This is one of the two inner arms of a scissor lift that raises a one-tonne pallet by 400 mm.

Measure along the arm from its fixed pivot. There a 22 mm pin turns in a wrapped bush of 25 mm outside diameter. At 530 mm the arm holds the centre pin and at 1,060 mm the runner's pin, both 22 mm and still in the arm. Square tubes are welded to its inner face on the centreline: 60 mm ones at 70 and 380 mm, 80 mm ones at 800 and 965 mm. Bosses of 44 mm diameter are welded to the outer face at all three axes.

The cylinder pushes on the tube at 800 mm. There, with an offset pallet, the arm sees 2.1 kNm of bending and 19 kN along it. Both end axes run 39 mm from flat plates. A cable is to be clipped along the arm between 150 and 480 mm. Yearly need: 80.

A flat bar shape suits an arm that others are welded to, so it is laser-cut from 20 mm S355 plate. Over its middle it is 90 mm deep, which leaves 5 mm for the weld on both sides of the 80 mm tube at 800 mm. Bending there gives 2.1 kNm / 27,000 mm³ = 78 MPa, and the thrust adds 19 kN / 1,800 mm² = 11 MPa. About 90 MPa is a quarter of the yield, which leaves room for the welds and for side loads.

Towards the ends the depth tapers over 110 mm to a radius of 35 mm, so the ends pass the flat plates by 4 mm.

The bores are 25 mm at the pivot, for the bush, and 22 mm at the other two axes. They are drilled and reamed in a jig after the bosses are welded on, so arm and boss share one bore. Two M5 threads, at 180 and 445 mm and 24 mm off the centreline, take the cable clips.

CAD program (FreeCAD, mm):

```python
"""Inner arm."""

import FreeCAD as App
import Part
from FreeCAD import Vector

arm_l, arm_w, arm_t, arm_r, arm_taper = 1060, 90, 20, 35, 110
pin_d = 22
bush_d = 25
clip_ss = (180, 445)
clip_n = 24


def hole(y, z, d):
    """Round hole across the arm."""
    return Part.makeCylinder(d / 2, arm_t + 2, Vector(-arm_t / 2 - 1, y, z), Vector(1, 0, 0))


def arm(bores, clips=()):
    """Along Y from the fixed pivot, with the bores of that pivot, the centre and the runner."""
    x = -arm_t / 2
    flank = [(0, arm_r), (arm_taper, arm_w / 2), (arm_l - arm_taper, arm_w / 2), (arm_l, arm_r)]
    top = [Vector(x, y, z) for y, z in flank]
    bottom = [Vector(x, y, -z) for y, z in reversed(flank)]
    edges = [Part.makeLine(a, b) for a, b in zip(top, top[1:])]
    edges.append(Part.Arc(top[-1], Vector(x, arm_l + arm_r, 0), bottom[0]).toShape())
    edges += [Part.makeLine(a, b) for a, b in zip(bottom, bottom[1:])]
    edges.append(Part.Arc(bottom[-1], Vector(x, -arm_r, 0), top[0]).toShape())
    body = Part.Face(Part.Wire(edges)).extrude(Vector(arm_t, 0, 0))
    cuts = [hole(y, 0, d) for y, d in zip((0, arm_l / 2, arm_l), bores)]
    cuts += [hole(y, clip_n, 5) for y in clips]
    return body.cut(cuts)


def make_inner_arm():
    return arm((bush_d, pin_d, pin_d), clip_ss)


result = make_inner_arm()
Part.show(result)
```
